Seen from below, a home robot's flipper is a ball-shaped root with a coloured lens under its blade. The part wanted here closes the root and carries the lens.

Sizes from the ball's centre, y out along the blade, z up:
- The upper half meets it at z = 0, with a ball radius of 44.5 and a tip at y 134. It has 2.4 mm pilot holes from z 3 up at x ±33.5, and from z 0 up at y 85 and 109.
- A shaft along x has flats at z ±3 and 3 mm cross holes at x ±33.5. It must be gripped without slip up to 1 N m.
- The lens lies against the blade at z −6, and its screws pass through.
- The socket round the ball has a radius of 46.
- Gear, bearings and a potentiometer on the shaft fill x −25 to +28 inside the ball.
- The body side is open from y −14.

All screws are 2.9 x 19 mm tapping screws. Make 300 a year; left and right are alike.

Two different jobs meet in this piece: half a ball, and a shallow tray only 6 mm deep under the blade. Both are drawn along z, so it moulds in ABS like any open shell, with a 2.5 mm wall, and the tray's flat floor is the lens's seat.

- At the shaft, two thick bosses rise to z = −3 and press on the lower flats. Screws driven from below pull the upper half down, and so clamp the shaft between plastic faces.
- Their heads sit in 6.2 mm wells that end at z = −5.5. That leaves 2.5 mm under the head, and lets a 19 mm screw reach 10.5 mm into the upper half.
- The wells run out sideways through the ball, so plain pins in the tool can form them.
- Under the blade, two 6 mm bosses with 3.4 mm holes fill the space between joint and floor. The lens's screws can't crush the tray there.

The model, in CadQuery:

```python
"""Flipper base."""

import math
import cadquery as cq

FAR = 400  # clears the whole body
CLEAR = {3: 3.4, 4: 4.5, 5: 5.5, 6: 6.6}
BALL_R = 44.5
BALL_BACK = -14
FLIPPER_WALL = 2.5
FLIPPER_BLEND = 10
BLADE = [(14, 33, 25), (34, 38, 27), (54, 42, 29.5), (75, 41, 28), (97, 35, 23), (115, 25, 16), (128, 14, 9), (134, 4.5, 3)]
LENS_Z = -6
CLAMPS_AT = [(-33.5, 0), (33.5, 0)]
CLAMP_SEAT = -5.5
LENS_SCREWS = [(0, 85), (0, 109)]
BOSS_D = 6
WELL_D = 6.2
WELL_WALL = 1.8
BOSS_DRAFT = 0.6
SHUT_OFF = 3
SHAFT_FLATS = 6


def cos(degrees):
    return math.cos(math.radians(degrees))


def sin(degrees):
    return math.sin(math.radians(degrees))


def span(low, high):
    """The block between these heights."""
    return cq.Workplane(origin=(0, 0, low)).rect(2 * FAR, 2 * FAR).extrude(high - low)


def blade(inset):
    rings = [
        cq.Wire.makeEllipse(
            width - inset,
            height - inset,
            cq.Vector(0, y - inset * (y / BLADE[-1][0]) ** 4, 0),
            cq.Vector(0, 1, 0),
            cq.Vector(1, 0, 0),
        )
        for y, width, height in BLADE
    ]
    return cq.Solid.makeLoft(rings)


def ball(r):
    return cq.Workplane().sphere(r).rotate((0, 0, 0), (0, 0, 1), -90)


def blended(inset):
    whole = blade(inset).fuse(ball(BALL_R - inset).val())
    shoulder = cq.Workplane(obj=whole).faces("%SPHERE").edges().filter(lambda edge: edge.BoundingBox().ymin > 0)
    return cq.Workplane(obj=whole.fillet(FLIPPER_BLEND + inset, shoulder.vals()))


def flipper_form(inset=0):
    """The ball that fills the shoulder, with the blade: below the parting, down to the lens."""
    lens = LENS_Z + inset
    shut_off = cq.Plane((0, BALL_BACK - inset, 0), (1, 0, 0), (0, cos(SHUT_OFF), sin(SHUT_OFF)))
    return (
        blended(inset)
        .intersect(span(lens, 0))
        .union(ball(BALL_R - inset).intersect(span(-FAR, lens)))
        .intersect(cq.Workplane(shut_off).rect(2 * FAR, 2 * FAR).extrude(FAR))
    )


def pegs(points, d):
    """From the parting outward, growing by their draft."""
    return cq.Workplane().pushPoints(points).circle(d / 2).extrude(-BALL_R, taper=-BOSS_DRAFT)


def web(at, width, start):
    """A peg drawn out sideways through the ball's wall."""
    return (
        cq.Workplane(origin=(1.5 * at[0], at[1], start))
        .slot2D(abs(at[0]) + width, width)
        .extrude(-BALL_R, taper=-BOSS_DRAFT)
    )


base = flipper_form().cut(flipper_form(FLIPPER_WALL))

boss_form = flipper_form(FLIPPER_WALL / 2)
bosses = [web(at, WELL_D + 2 * WELL_WALL, -SHAFT_FLATS / 2) for at in CLAMPS_AT]
bosses += [pegs([at], BOSS_D) for at in LENS_SCREWS]
for boss in bosses:
    base = base.union(boss.intersect(boss_form))

for at in CLAMPS_AT:
    base = base.cut(web(at, WELL_D, CLAMP_SEAT))

screws = (
    cq.Workplane()
    .pushPoints(CLAMPS_AT + LENS_SCREWS)
    .circle(CLEAR[3] / 2)
    .extrude(-LENS_Z + 1, both=True)
)
result = base.cut(screws)
```
